Inside the door of a panelboard there's a card that says which breaker feeds which room. Please design what holds it there. People must be able to read the whole list through it or above it, and pull the card out by hand to change an entry.

The card is 114 mm wide, 213 high and 0.3 thick, and stands upright. The door's inner face is flat painted steel, and it must not be drilled because its other side is the panel's front. With the door shut, breaker handles come as close as 3.9 mm to that face, right behind the card.

The only loads are the card's weight and a light pull when it is changed. The panel hangs indoors in a dry corridor. We build 12,000 a year.

The handles leave 3.9 mm behind the door, so the holder has to be almost flat. It must also be clear, and it can't use screws.

I form a shallow pocket in 0.4 mm clear PVC film. Inside it is 0.5 mm deep for a 0.3 mm card. With the film that makes 0.9 mm in all, which leaves 3.0 mm to the nearest handle.

A flat rim runs down both sides and along the foot, 3.4 to 3.7 mm wide, and is glued to the door. The top is open. The pocket is 190 mm high, so 23 mm of the card stands out to be gripped. At the door's face there is 0.6 mm of play on each side of the card.

Vacuum forming suits so thin and shallow a shape: the film is drawn over a low pad and trimmed, and the only tool is simple. The pocket's edges slope at 45°, so the film comes off the pad easily.

The part in build123d (millimetres):

```python
"""Directory sleeve. A shallow clear pocket with an adhesive rim, open at the top for the card."""

from build123d import *

CUT = Mode.SUBTRACT
CARD = (114, 213)
SLEEVE_H = 190
SLEEVE_RIM = 4
FILM = 0.4
DRAFT = 0.6


def front(y):
    """Sketch plane of x and z; it extrudes toward -y."""
    return Plane.XZ.offset(-y)


def plan(z):
    return Plane.XY.offset(z)


def rect(plane, x0, x1, y0, y1, radius=0):
    with BuildSketch(plane) as sketch, Locations(((x0 + x1) / 2, (y0 + y1) / 2)):
        if radius:
            RectangleRounded(abs(x1 - x0), abs(y1 - y0), radius)
        else:
            Rectangle(abs(x1 - x0), abs(y1 - y0))
    return sketch.sketch


def drafted(sketch, amount, angle=DRAFT):
    """An extrusion whose walls lean in from the sketch by the draft angle."""
    solids = []
    for face in sketch.faces():
        pull = face.normal_at() * amount
        prism = Solid.extrude(face, pull)
        walls = [wall for wall in prism.faces() if abs(wall.normal_at().dot(pull.normalized())) < 0.01]
        solids.append(prism.draft(walls, Plane(face.center(), z_dir=pull), angle))
    return solids


def sleeve_pocket(y, play):
    x = CARD[0] / 2 + 0.3 + play
    return drafted(rect(front(y), -x, x, -play, CARD[1]), -0.5, 45)


x = CARD[0] / 2 + SLEEVE_RIM
with BuildPart() as sleeve:
    extrude(rect(front(0), -x, x, -SLEEVE_RIM, SLEEVE_H), -FILM)
    add(sleeve_pocket(FILM, 0.5))
    add(sleeve_pocket(0, 0.3), mode=CUT)
    split(bisect_by=plan(SLEEVE_H), keep=Keep.BOTTOM)

result = sleeve.part
```
